Main body of an oil mist lubricator for compressed air, 20 bar, 0–80 °C; 8,000 a year. Datum: port axis at mid-length, x along the flow, z up.

- Port faces at x = ±35; outlet G 3/4 with 16.5 full thread.
- Inlet face: meets the filter-regulator module, whose face holds a 29 × 2 O-ring round the port.
- Joint clamp: ears 22 tall on the port pads, 2.6 thick at y = ±22, thickening at 30° to y = ±17.5. Its two M6 screws run along y at x = −35, z = ±22.
- Covers, front (−y) and back: 53 × 52.4, from y = ±25.2 out to ±34.5, held by barbs 47.8 apart at z = ±20 to ±26.
- Venturi insert, fitted through the outlet: M24×1, 22.8 body, stops at x = −10.6. A 21.2 rubber flap is nipped to 2.4 behind it.
- Drip dome on top (z = 29) at x = −9: M14×1; takes oil at 12.4 radius, returns drops at its centre.
- Fill plug: M12×1.5 at (12, −19).
- Underneath, at z = −28: oil nipple M8×1 at (−5.7, 13.4); air valve, 6 press fit, at (−15.5, 0).
- Bowl: 56 seal bore; four lugs 20 wide, 30.7 radius, undersides at z = −42, locked by a 35° turn and a front latch, 20 wide, that rises to z = −43.5.

Ports, bowl seat, oil ways and fill shaft all meet in one piece, so it is a zinc die casting with slides for both ports, the top and the underside. Sealing faces, bores and threads are machined afterwards.

At 20 bar the bowl pulls with π·28²·2 = 4.9 kN. The skirt is 34.5 in radius and keeps 3.5 mm of wall outside the bayonet groove.

The oil riser is two overlapping drillings. The lower one, at y = 14.7, leaves 1.4 mm of wall beside the 23 mm venturi bore. The upper one sits at y = 12.2 to come out on the dome's 12.4 mm oil circle. A 2 mm hole feeds bowl pressure from ahead of the flap, and a 3 mm hole drops oil behind it.

The fill shaft and the space under the venturi are cored to keep thick lumps out of the casting. Face recesses 1.15 mm deep take 1.5 mm O-rings under the dome and the plug.

The part in CadQuery (millimetres):

```python
"""Lubricator body."""

import cadquery as cq
from math import radians, tan

HALF, TOP, PLATE = 35, 29, 2.5  # half a module's width and height; its top and bottom plates
WALL_X = 26.5
NOTCH_Y = 25
PAD_Y, EAR_Y, EAR_Z, EAR_TIP, WEDGE = 17.5, 22, 11, 2.6, 30  # port pad and its wedge ears
BARB_Z = 20  # the covers' barbs start here
STOCK = 0.4  # on cast faces that are machined
G34 = 26.44
G34_PITCH = 1.814
GLAND = 1.15  # depth of a face recess for a cord of 1.5
SKIRT_R, SKIRT_Z = 34.5, -46.5
SEAL_R = 28
LUG_R = 30.8
LUG_Z = -42
GAP_W = 21
LATCH_R = 31.4
LATCH_TOP = -43.5
COLUMN_END = -28
ROOF_Z = -17
DOME_X = -9
FILL = (12, -19)
RISER, LOW_RISER, PICKUP, AIR_VALVE = (-6.5, 12.2), (-6.5, 14.7), (-5.7, 13.4), (-15.5, 0)
FLAP_X = -13
FLAP_NIP = 2.4
THROAT_R, VENTURI_THREAD, VENTURI_END, DRIP_X = 9.3, 24, 12, DOME_X + 1.5
UP, DOWN, BACK = (0, 0, 1), (0, 0, -1), (0, 1, 0)
# cuts are (tool, diameter, depth, pitch of a thread)
PORT = [("flat", 24.5, 20), ("sink", 27.4, 0), ("tap", G34, 17.2, G34_PITCH)]  # ISO 228 G 3/4
PIPE_PORT = [("flat", 24.5, HALF - VENTURI_END), PORT[1], ("tap", G34, 20.2, G34_PITCH)]  # 16.5 of full thread behind the tap's lead
LUBRICATOR_HOLES = [
    ((-HALF, 0, 0), (1, 0, 0), PORT),
    ((HALF, 0, 0), (-1, 0, 0), PIPE_PORT),
    ((VENTURI_END, 0, 0), (-1, 0, 0), [("flat", VENTURI_THREAD - 1, VENTURI_END - FLAP_X - FLAP_NIP), ("flat", 21.5, VENTURI_END - FLAP_X),
                                       ("tap", VENTURI_THREAD, 10, 1)]),  # the venturi stops on a step; the flap lies behind it
    ((DOME_X, 0, TOP), DOWN, [("flat", 31.5, GLAND), ("flat", 13, 13), ("tap", 14, 9.6, 1)]),  # oil gallery and dome thread
    ((DRIP_X, 0, 14), DOWN, [("drill", 3, 3.5)]),  # drip hole
    ((*RISER, TOP - GLAND), DOWN, [("drill", 3, 19.5)]),  # oil riser
    ((*FILL, TOP), DOWN, [("flat", 15.5, GLAND), ("flat", 12.5, 2), ("flat", 10.5, 24), ("tap", 12, 21.5, 1.5)])]
UNDERSIDE_HOLES = [
    ((*PICKUP, COLUMN_END), UP, [("flat", 7, 11), ("tap", 8, 9.2, 1)]),
    ((*AIR_VALVE, COLUMN_END), UP, [("flat", 5.8, 11.5), ("ream", 6, 8)])]
BOWL_WAYS = [  # inlet pressure to the oil bowl, and oil from it past the venturi
    ((AIR_VALVE[0] - 1.2, 0, COLUMN_END + 11.5), UP, [("drill", 2, 5)]),
    ((*LOW_RISER, COLUMN_END + 11), UP, [("drill", 3.5, 29.5)])]


def facing(at, way):
    """A plane that looks along a way; its x is the product's x, or level and toward y where the way has a share of x."""
    return cq.Plane(origin=at, xDir=(0, 1, 0) if way[0] else (1, 0, 0), normal=way)


def turned(profile, at=(0, 0, 0), way=UP):
    """Revolves a profile of (radius, height)."""
    axis = facing(at, way)
    section = cq.Plane(origin=at, xDir=axis.xDir, normal=axis.yDir * -1)
    return cq.Workplane(section).polyline(profile).close().revolve(360, (0, 0, 0), (0, 1, 0))


def solid(profile):
    """A profile closed along its axis."""
    return [(0, profile[0][1]), *profile, (0, profile[-1][1])]


def peg(at, way, d, length, draft=1):
    """A round boss or core that narrows along its way."""
    return turned(solid([(d / 2, 0), (d / 2 - length * tan(radians(draft)), length)]), at, way)


def pad(at, way, w, h, length, draft=1, r=0):
    """A rectangular boss or pocket that narrows along its way."""
    outline = cq.Sketch().rect(w, h)
    if r:
        outline = outline.vertices().fillet(r)
    return cq.Workplane(facing(at, way)).placeSketch(outline).extrude(length, taper=draft)


def prism(plane, corners, length):
    """An outline extruded by a length to both sides of its plane."""
    return cq.Workplane(plane).workplane(offset=-length).polyline(corners).close().extrude(2 * length)


def mirrored(corners):
    """A half outline completed across its second axis."""
    return [*corners, *[(-u, v) for u, v in reversed(corners) if u]]


def machine(body, holes):
    for at, way, cuts in holes:
        for tool, d, depth, *_ in cuts:
            point = {"drill": d / 2 / tan(radians(59)), "sink": d / 2}.get(tool, 0)
            body = body.cut(turned([(0, -2 * STOCK), (d / 2, -2 * STOCK), (d / 2, depth), (0, depth + point)], at, way))
    return body


def ear(y):
    """Thickness of a port pad's ear, at y from the port axis."""
    return EAR_TIP + (EAR_Y - y) * tan(radians(WEDGE))


SKIRT_BORE = [(SEAL_R + 0.6, SKIRT_Z), (SEAL_R + 0.6, -37), (SEAL_R, -35.5), (SEAL_R, -TOP)]
BAYONET_GROOVE = (LUG_R + 0.2, LUG_Z, -37)  # radius, from, to
PORT_CORE, GATE_Z = [(11.95, 0), (11.5, 20.6)], -41


def ring(r0, r1, z0, z1):
    return turned([(r0, z0), (r1, z0), (r1, z1), (r0, z1)])


def port_boss(side):
    return turned([(0, 0), (15.8, 0), (15.8, 19.4), (0, 20.6)], at=(side * 32, 0, 0), way=(-side, 0, 0))  # its inner end is coned for draft


def body_frame():
    """Plates, end walls, port pads, drum and skirt."""
    end, under = HALF + STOCK, TOP - PLATE
    side = [(24.3, -32.5), (24.4, -NOTCH_Y), (WALL_X, -NOTCH_Y), (WALL_X + 0.2, -PAD_Y), (end, -PAD_Y)]
    frame = prism("XY", mirrored(side + [(x, -y) for x, y in reversed(side)]), under + 1)
    for sy in (-1, 1):
        frame = (
            frame
            .cut(pad((0, sy * HALF, 0), (0, -sy, 0), 45.6, 60, HALF, 0.8))
            .cut(pad((0, sy * HALF, 0), (0, -sy, 0), 48.6, 2 * BARB_Z - 2, HALF, 0.8))
            .cut(pad((0, sy * HALF, 0), (0, -sy, 0), 52, 2 * BARB_Z - 2, HALF - NOTCH_Y, 0.8))
        )
        for sx in (-1, 1):
            frame = frame.cut(pad((sx * 28.25, sy * PAD_Y, 0), (0, -sy, 0), 3, 35.6, PAD_Y, 1, r=1))  # cored behind the pad
            for sz in (-1, 1):
                frame = frame.cut(pad((sx * 36.8, sy * PAD_Y, sz * 22.1), (0, -sy, 0), 16, 7.6, PAD_Y, 0.8, r=3.5))  # screw channel
                frame = frame.cut(pad((sx * 23.7, sy * 26.15, sz * (BARB_Z + 4)), (sx, 0, 0), 2.3, 8.6, 2, 0))  # notch for a cover's barb
            wedge = [(end, PAD_Y), (end, EAR_Y), (HALF - ear(EAR_Y), EAR_Y), (HALF - ear(PAD_Y), PAD_Y)]
            frame = frame.union(prism("XY", [(sx * x, sy * y) for x, y in wedge], EAR_Z))

    side = [(WALL_X - 0.2, -HALF), (WALL_X, -NOTCH_Y), (end, -NOTCH_Y)]
    plates = (
        prism("YZ", mirrored([(0, under - 0.6), (HALF, under), (HALF, TOP)]), end)
        .union(prism("YZ", mirrored([(0, 0.6 - under), (HALF, -under), (HALF, -TOP), (0, -TOP - 0.5)]), end))
        .intersect(prism("XY", mirrored(side + [(x, -y) for x, y in reversed(side)]), TOP + 1))
    )
    frame = frame.union(plates)
    frame = frame.union(turned(solid([
        (SKIRT_R - 0.8, SKIRT_Z - STOCK), (SKIRT_R, SKIRT_Z + 1), (SKIRT_R, 1 - TOP), (28.5, 1 - TOP),
        (28.5, ROOF_Z + 1), (26.5, ROOF_Z + 3), (5, ROOF_Z + 4)])))
    for s in (-1, 1):
        frame = frame.union(port_boss(s))

    # pip on the side to which the bowl opens
    pip = cq.Workplane(origin=(4.4 - SKIRT_R, 0, -39)).sphere(5).rotate((0, 0, 0), (0, 0, 1), 45)

    # lock index over the latch
    index = (
        cq.Sketch()
        .push([(4, -39)]).rect(7, 12.5).reset()
        .push([(3.4, -39)]).rect(6, 10.3, mode="s").reset()
        .push([(0, -39)]).circle(5.8).circle(4.7, mode="s").reset()
        .push([(-3.5, -39)]).rect(7, 14, mode="s").reset()
        .push([(0, -39)]).circle(3.7).circle(2.6, mode="s").reset()
    )
    lock = cq.Workplane("XZ").workplane(offset=SKIRT_R - 1.5).placeSketch(index).extrude(2)
    return frame.union(pip).union(lock)


def core_skirt(body):
    """The bottom core: lugs, seal bore and the room over the bowl."""
    bore = turned(solid([
        (SEAL_R + 0.3, SKIRT_Z - 1), (SEAL_R + 0.05, -37.5), (SEAL_R - 0.3, -36), (SEAL_R - 0.55, -TOP - STOCK),
        (25.6, -TOP - STOCK), (25.25, ROOF_Z - 1), (24.3, ROOF_Z)]))
    gaps = (
        pad((0, 0, SKIRT_Z - 1), UP, GAP_W, 70, 8, 0)
        .union(pad((0, 0, SKIRT_Z - 1), UP, 70, GAP_W, 8, 0))
        .intersect(peg((0, 0, SKIRT_Z - 1), UP, 2 * LUG_R + 1, 7, 1.5))
    )
    notch = (  # for the latch
        pad((0, -SEAL_R, SKIRT_Z - 1), UP, GAP_W, 12, LATCH_TOP - SKIRT_Z + 1.5, 0)
        .intersect(peg((0, 0, SKIRT_Z - 1), UP, 2 * LATCH_R + 1.2, 7, 1.5))
    )
    return body.cut(bore).cut(gaps).cut(notch)


def machine_frame(body):
    """Port faces, skirt and bayonet."""
    return (
        body
        .intersect(cq.Workplane().box(2 * HALF, 100, 200))
        .cut(ring(20, 40, SKIRT_Z - 1, SKIRT_Z))
        .cut(turned([(24, SKIRT_Z), *SKIRT_BORE, (24, -TOP)]))
        .cut(ring(24, *BAYONET_GROOVE))
    )


def gate_pad(side):
    """A flat for the die's gate on the skirt; side -1 is the inlet's, 1 the outlet's."""
    return pad((side * (HALF + STOCK), 0, GATE_Z), (-side, 0, 0), 8, 7, 2.4, 0)


def cast_lubricator_body():
    body = body_frame()
    body = body.union(turned(solid([(9.8, 0), (9.8, 23.5), (18, 24.5), (18, TOP - 1)]), at=(DOME_X, 0, 0)))  # dome boss
    for s in (-1, 1):
        body = body.union(pad((0, 0, -12.5), (0, s, 0), 30, 5, 9))  # fills the crevice under the venturi
    body = body.union(pad((RISER[0], 0, 6), BACK, 7.4, 43, LOW_RISER[1] + 4, r=1))  # oil riser
    body = body.union(pad((FILL[0], 0, 6), (0, -1, 0), 16.8, 43, -FILL[1]))  # fill shaft, cored from behind and from below
    body = body.union(peg((*FILL, -TOP + 1), UP, 16, 2 * TOP - 2, 0))
    for x, w, z in ((12, 19.2, 15.7), (8.8, 12.8, 14.1)):  # shaft relief
        body = body.cut(pad((x, 7, (z + 23.4) / 2), (0, -1, 0), w, 23.4 - z, 18, 2.5))
    body = body.union(gate_pad(-1))
    body = core_skirt(body)
    for y, w, h in ((-11.5, 17, 17), (-17.05, 5.9, 27.5)):  # shaft pockets
        body = body.cut(pad((9.3, y, ROOF_Z - 1), UP, 6.2, w, h, 1, r=1))
    body = body.cut(pad((1.5, 0, ROOF_Z - 1), UP, 21.6, 7, 3.5, 3, r=2))  # cored under the venturi
    body = body.union(peg((-20, 0, 0), (1, 0, 0), 28.6, 40, 0))  # venturi tube
    for place, d in ((PICKUP, 6.5), (AIR_VALVE, 5.3)):  # bosses
        body = body.union(peg((*place, ROOF_Z + 1), DOWN, d + 6.5, ROOF_Z + 1 - COLUMN_END, 2))
        body = body.cut(peg((*place, COLUMN_END), UP, d, 10.7, 1.8))
    return (
        body
        .cut(turned(solid([*PORT_CORE, (THROAT_R + 0.1, 20.6), (THROAT_R, 24)]), (-HALF - 1, 0, 0), (1, 0, 0)))
        .cut(turned(solid([PORT_CORE[0], (11.5, 23.6), (11.15, 23.6), (10.4, HALF + 0.6 - FLAP_X)]), (HALF + 1, 0, 0), (-1, 0, 0)))
        .cut(turned(solid([(6.2, TOP), (5.85, 16.4), (3.8, 16.4), (3.5, 14)]), (DOME_X, 0, 0)))
        .cut(peg((*FILL, TOP), DOWN, 9.9, TOP - ROOF_Z + 1, 0.9))  # fill hole
    )


body = machine_frame(cast_lubricator_body())
result = machine(body, LUBRICATOR_HOLES + UNDERSIDE_HOLES + BOWL_WAYS)
```
